The handle across a drive carrier's front plugs, unplugs and pulls the drive. x from the centreline, y back from the front, z up from the underside.

- Turns 36° on a 4.2 post at (-32.7, 12.5), between z 3.65 and 12.
- Bay: front at y 8, mouth edge at x -40.75, hole in that wall at y 13 to 23, z 4.75 to 11.75. Opening must push the carrier out at least 3 mm; shutting pulls it home against 25 N.
- Open stop: a pad facing left at x -32.7, y 23 to 26.
- Cover: nose of radius 15.1 round the post; roof underside z 15, floor z 0.6.
- A latch slides 3 mm left on a 2 x 25 pin ending at x 42.5, y 4.7, z 8.25; its finger tab, 2.8 x 10, stands out at x 31 to 33.8.
- A spring leg at y 9.4, z 3.2, reaching x -25.2, pushes forward with 4 N.
- 50 N at a finger grip near x 15, also with the drive jammed. Air passes through.
- Front 85 x 16.5. UL 94 V-0. 200,000 a year.

With the drive jammed, 50 N at the grip bends the arm beside the pivot. The arm is 5.6 x 9.2 mm, cored from both faces to a 2.4 mm web, and sees about 50 x 37 / 46 = 40 MPa. The same pull at the far end gives some 70 MPa, so I mould it in PBT-GF30 V0.

A 6 mm cam plate carries three points. The heel pushes on the bay's front and moves the carrier 3.7 mm. The lug reaches x = -42.5 into the bay's hole and draws it home. The tooth meets the pad at 36°.

The face is a bar with honeycomb above and below, 0.8 mm between cells. It passes only about 135 mm², the price of a stiff front. A post 8 mm long gives the fingers something to pinch against.

Behind the right half lie the latch's room and a tongue that centres the shut handle between floor and roof. The pin's knurl grips in that tongue. A stud under the cam takes the spring's leg. Slides in the mould form face, back and pin hole.

The model, in CadQuery:

```python
"""Handle. z = 0 is the middle plane."""

from math import cos, radians, sin, tan
import cadquery as cq

WIDTH = 85
HEIGHT = 16.5
MID = HEIGHT / 2
WALL, EDGE_R = 1.5, 0.5
PLAY = 0.2  # between pieces that turn, slide or snap together
DRAFT, PIN_DRAFT, SHUT_OFF = 1, 0.6, 3
SLOPE = tan(radians(DRAFT))
BAY_Y, BAY_WEB = 8, 5
SHEET = 0.6
AXLE_D = 4.2
AXLE_L = 14
MOUTH_Y, REAR_Y, ROOF = 8, 38, HEIGHT - WALL
PIVOT = cq.Vector(-32.7, 12.5, 0)
NOSE_R = 15.1
BOSS_D, BOSS_Z = 8.8, AXLE_L - 2  # the pivot post's end is sunk into the boss
OPEN, HANDLE_Y, HANDLE_R, TIP_X = 36, 7.6, NOSE_R + 0.3, -23.1
WAIST, WAIST_FLARE, BAR, BAR_PROUD, GRILLE_Y = (-14.7, 6.6), 5.2, 2, 0.8, 2.6
CELLS, CELL_PITCH, CELL_WEB, CELL_X, CELL_Z, RIM = 8, (3.75, 2.8), 0.8, -15.3, 3.05, 1.3
POST, POST_X, POST_L, FLARE = (2.5, 10), 15.3, 8, (4.3, 5)
TAB_WINDOW, TAB_WINDOW_H = (28, 34.4), 10.6
ARM_FRONT, ARM_REAR, ARM_H, ARM_RIB, CAM_H = -4.2, 1.4, 4.6, 1.8, 3  # from the pivot
ARM_ELBOW, ARM_SLOT, ARM_ROOT, ROOT_R = [(14.9, ARM_FRONT), (14.4, -5.9)], (6.2, 17), 29, 1.2
ARM_KNEE = [(19.4, -5.2), (19.4, 1.4), (17.4, 2.9), (13.2, ARM_REAR)]
HUB_D, HUB_BORE, HUB_BLEND = 7.6, AXLE_D + PLAY, [(6.5, ARM_REAR), (1.7, 3.3)]


def turned(point, angle):
    """A point turned about the origin."""
    (x, y), a = point, radians(angle)
    return (x * cos(a) - y * sin(a), x * sin(a) + y * cos(a))


EJECT, THROAT, HEEL_R, TOOTH_R, TIP_R = 3.7, 6.4, 10.8, 13, 0.4
HEEL_Y = BAY_Y + EJECT - PIVOT.y
HEEL = [turned(p, OPEN) for p in ((-THROAT, HEEL_Y), (-HEEL_R, HEEL_Y), (-HEEL_R, HEEL_Y - 1.4), (-8, -6))]
TOOTH = [turned(p, OPEN) for p in ((0, THROAT), (0, TOOTH_R))]
LUG_X, LUG_Y = -WIDTH / 2 - PIVOT.x, BAY_Y + BAY_WEB - PIVOT.y - PLAY / 2
LUG = [(LUG_X, 6), (LUG_X, LUG_Y), (-THROAT, LUG_Y)]
CAM_CORES, CAM_CORE_D = [(-3.2, -6), (1, -5.6), (-6, 4.4)], 2
TONGUE, TONGUE_LEAD = (9, 11.6), 2.4  # centres the shut handle between floor and roof
BLIND_Y, CORING, CORING_TOP = 3.6, (-16.4, 5.5), 1.5  # a core pin from below
PIN_D = 2
PIN_L = 25
PIN_Y = 4.7
PIN_SEAT = 3
END_WALL = 2
PIN_X, PIN_HOLE = WIDTH / 2 - PIN_L, PIN_D + PLAY
LATCH_ROOM = (PIN_X + PIN_SEAT, WIDTH / 2 - END_WALL)
WIRE = 0.6
SPRING_R = 3.1
SPRING_Z = 1.1
SPRING_START, SPRING_WRAP, LEG, STUD_D = 190, 1160, (6.6, 7.5), 2.2
STUD = PIVOT + cq.Vector(*turned((SPRING_R + (WIRE + STUD_D) / 2, LEG[1] - 2), SPRING_START + SPRING_WRAP))


def slab(x, y, z):
    """A box between three pairs of limits."""
    return cq.Workplane().box(x[1] - x[0], y[1] - y[0], z[1] - z[0], centered=False).translate((x[0], y[0], z[0]))


def rounded(points, corners):
    """A polygon with a fillet at each of the given (corner, radius) pairs."""
    sketch = cq.Sketch().face(cq.Wire.makePolygon(points, close=True))
    for corner, radius in corners:
        sketch = sketch.reset().vertices(cq.selectors.NearestToPointSelector(corner)).fillet(radius)
    return sketch.reset()


def handle_grille():
    """The recesses above and below the handle's bar, and the honeycomb behind them."""
    (left, right), (pitch, rise) = WAIST, CELL_PITCH
    peak = (rise**2 + pitch**2 / 4) / (2 * rise)
    hexagon = [(0, peak), (-pitch / 2, rise - peak), (-pitch / 2, peak - rise), (0, -peak), (pitch / 2, peak - rise), (pitch / 2, rise - peak)]
    cell = cq.Wire.makePolygon(hexagon, close=True).offset2D(-CELL_WEB / 2, "intersection")[0]
    outline = [(left, BAR), (right, BAR), (right + WAIST_FLARE, MID), (right + WAIST_FLARE, MID + 1), (left - WAIST_FLARE, MID + 1), (left - WAIST_FLARE, MID)]
    depth = GRILLE_Y + BAR_PROUD
    # The recess is widest at the front
    grille = (
        cq.Workplane("XZ", origin=(0, -BAR_PROUD, 0))
        .polyline(outline).close()
        .offset2D(depth * SLOPE, "intersection")
        .extrude(-depth, taper=DRAFT)
    )
    # The first cell of each row stops short of the arm behind it
    for cells, end in ((range(1), BLIND_Y), (range(1, CELLS), HANDLE_Y)):
        honeycomb = (
            cq.Sketch()
            .push([(CELL_X + pitch * (i - row / 2), CELL_Z + rise * row) for row in (0, 1) for i in cells])
            .face(cell)
            .reset()
            .push([(0, (BAR + 0.1 + MID - RIM) / 2)])
            .rect(WIDTH, MID - RIM - BAR - 0.1, mode="i")
            .reset()
            .face(cq.Wire.makePolygon(outline, close=True), mode="i")
        )
        grille = grille.union(
            cq.Workplane("XZ", origin=(0, GRILLE_Y, 0)).placeSketch(honeycomb).extrude(GRILLE_Y - end, taper=0.5)
        )
    return grille.mirror("XY", union=True)


def handle_pockets():
    """The coring behind the handle's bar and post, and the latch's room"""
    right, top = WAIST[1] + 2, MID - RIM
    start, end, web = PIVOT.x + ARM_ROOT + 0.5, right + WAIST_FLARE, BAR - 1.2
    depth = HANDLE_Y - WALL
    # A narrow slot behind the bar runs into a fan behind the post
    fan = [(right - web * WAIST_FLARE / (top - web), 0), (end, -top), (PIN_X, -top), (PIN_X, top), (end, top)]
    pockets = (
        cq.Workplane("XZ", origin=(0, HANDLE_Y, 0))
        .polyline(fan).close().extrude(depth, taper=DRAFT)
        .moveTo((start + end) / 2, 0).rect(end - start, 2 * web).extrude(depth, taper=DRAFT)
        .moveTo(sum(LATCH_ROOM) / 2, 0).rect(LATCH_ROOM[1] - LATCH_ROOM[0], 2 * top).extrude(depth, taper=DRAFT)
    )
    post_core = cq.Workplane("XZ", origin=(POST_X - 1.2, WALL, 0)).slot2D(4, 1.8, 90).extrude(3, taper=SHUT_OFF)
    return pockets.union(post_core)


def root_coring():
    return cq.Workplane("XY", origin=(*CORING, -MID)).circle(CAM_CORE_D / 2).extrude(MID + CORING_TOP, taper=PIN_DRAFT)


def tab_window():
    return slab(TAB_WINDOW, (0, WALL), (-TAB_WINDOW_H / 2, TAB_WINDOW_H / 2))


def pin_hole():
    return (
        cq.Workplane("YZ", origin=(WIDTH / 2, PIN_Y, 0))
        .circle(PIN_HOLE / 2).extrude(PIN_SEAT - PIN_L)
        .moveTo(0, 0).circle(PIN_D / 2).extrude(-PIN_L - 0.2)
    )


# Face bar, swelling a little at the waist
handle = (
    cq.Workplane()
    .polyline([(TIP_X, 0), (WAIST[0] - WAIST_FLARE - 0.3, 0), (WAIST[0], -BAR_PROUD), (WAIST[1], -BAR_PROUD),
               (WAIST[1] + WAIST_FLARE + 0.3, 0), (WIDTH / 2, 0), (WIDTH / 2, HANDLE_Y), (TIP_X, HANDLE_Y)])
    .close()
    .extrude(MID, both=True)
    .edges()
    .filter(lambda e: e.Center().y < EDGE_R and (abs(e.Center().z) > MID / 2 or e.Center().x > WIDTH / 2 - EDGE_R))
    .fillet(EDGE_R)
)
handle = handle.cut(
    cq.Workplane("YZ")
    .polyline([(HANDLE_Y, 0), (HANDLE_Y - MID * SLOPE, -MID), (MOUTH_Y, -MID), (MOUTH_Y, MID), (HANDLE_Y - MID * SLOPE, MID)])
    .close()
    .extrude(WIDTH, both=True)
)
# Its left end sweeps round the nose
handle = handle.cut(
    cq.Workplane("XZ", origin=PIVOT)
    .polyline([(0, -MID), (HANDLE_R + MID * SLOPE, -MID), (HANDLE_R, 0), (HANDLE_R + MID * SLOPE, MID), (0, MID)])
    .close()
    .revolve(360, (0, 0, 0), (0, 1, 0))
)

# Pinch post with its flare
handle = handle.union(
    cq.Workplane("XZ", origin=(POST_X, 0, 0))
    .placeSketch(cq.Sketch().rect(*POST).vertices().fillet(0.5))
    .extrude(POST_L, taper=DRAFT)
)
flare, depth = FLARE
sections = [
    cq.Workplane("XZ", origin=(POST_X, y, 0)).ellipse(reach, half).val()
    for y, reach, half in ((0.5, flare, POST[1] / 2 - 0.2), (-depth, 1, POST[1] / 2 - 1))
]
handle = handle.union(
    cq.Workplane(obj=cq.Solid.makeLoft(sections))
    .cut(slab((POST_X, POST_X + 2 * flare), (-POST_L, WALL), (-POST[1], POST[1])))
)

# Cam plate with heel, lug and stop tooth, and the ribbed arm that ties it to the bar
back = HANDLE_Y - PIVOT.y - 0.3
cam = rounded(
    [(3, -7), (13, ARM_FRONT + 0.5), (13, 1), (6, 1), (2.5, 4.6), *TOOTH, *LUG, *HEEL],
    [(TOOTH[0], 4 * ROOT_R), (LUG[-1], 1.5 * ROOT_R), (HEEL[0], 1.5 * ROOT_R),
     (HEEL[1], TIP_R), (LUG[1], TIP_R), (TOOTH[1], TIP_R)],
)
handle = handle.union(cq.Workplane("XY", origin=PIVOT).placeSketch(cam).extrude(CAM_H, both=True))
handle = handle.union(
    cq.Workplane("XY", origin=PIVOT)
    .polyline([(HANDLE_R + 1, back), (ARM_ROOT, back), (HANDLE_R + 3, 1), (HANDLE_R + 1, 1)])
    .close()
    .extrude(BAR, both=True)
)
arm = rounded(
    [(0, ARM_FRONT), *ARM_ELBOW, *ARM_KNEE, *HUB_BLEND],
    [(ARM_ELBOW[0], ROOT_R), (ARM_KNEE[-1], 5 * ROOT_R), (HUB_BLEND[0], 4 * ROOT_R)],
)
lower_arm = (
    cq.Workplane("XY", origin=PIVOT)
    .placeSketch(arm).extrude(-ARM_H, taper=DRAFT)
    .moveTo(0, 0).circle(HUB_D / 2).extrude(-ARM_H, taper=DRAFT)
)
upper_arm = (
    cq.Workplane("XY", origin=PIVOT)
    .placeSketch(arm.circle(HUB_D / 2).clean())
    .extrude(ARM_H, taper=DRAFT)
)
handle = handle.union(lower_arm).union(upper_arm)

# The hub ends under the pivot boss, and arm and cam are cored from both sides
handle = handle.cut(slab((-WIDTH, PIVOT.x + BOSS_D / 2 + 2 * PLAY), (0, REAR_Y), (BOSS_Z - PLAY - MID, MID)))
cores = (
    cq.Workplane("XY", origin=(PIVOT.x, PIVOT.y, -ARM_H))
    .moveTo(sum(ARM_SLOT) / 2, (ARM_FRONT + ARM_REAR) / 2)
    .slot2D(ARM_SLOT[1] - ARM_SLOT[0], ARM_REAR - ARM_FRONT - 2 * ARM_RIB)
    .pushPoints(CAM_CORES)
    .circle(CAM_CORE_D / 2)
    .extrude(ARM_H - 1.2, taper=DRAFT)
    .mirror("XY", union=True)
)
handle = handle.cut(cores).cut(root_coring())
bore_end = HUB_BORE / 2 + ARM_H * tan(radians(PIN_DRAFT))
handle = handle.cut(
    cq.Workplane("XZ", origin=PIVOT)
    .polyline([(0, -ARM_H), (bore_end, -ARM_H), (HUB_BORE / 2, 0), (bore_end, ARM_H), (0, ARM_H)])
    .close()
    .revolve(360, (0, 0, 0), (0, 1, 0))
)

# Stud for the spring's leg
length = MID - CAM_H - SPRING_Z
handle = handle.union(
    cq.Workplane(obj=cq.Solid.makeCone(
        STUD_D / 2 - 0.05, STUD_D / 2 - 0.05 + length * SLOPE, length, cq.Vector(STUD.x, STUD.y, -CAM_H - length)
    ))
)

# Tongue with a lead-in
gap = ROOF - SHEET - 2 * PLAY
sections = [
    cq.Workplane("XZ", origin=(PIN_X + PIN_SEAT / 2, y, (ROOF + SHEET) / 2 - MID))
    .rect(PIN_SEAT - 2 * (y - HANDLE_Y) * SLOPE, height)
    .val()
    for y, height in ((HANDLE_Y - 0.3, gap), (TONGUE[0], gap - 0.1), (TONGUE[1], gap - 2 * TONGUE_LEAD))
]
handle = handle.union(cq.Workplane(obj=cq.Solid.makeLoft(sections, True)))

handle = handle.cut(handle_grille()).cut(handle_pockets()).cut(tab_window()).cut(pin_hole())

result = handle
```
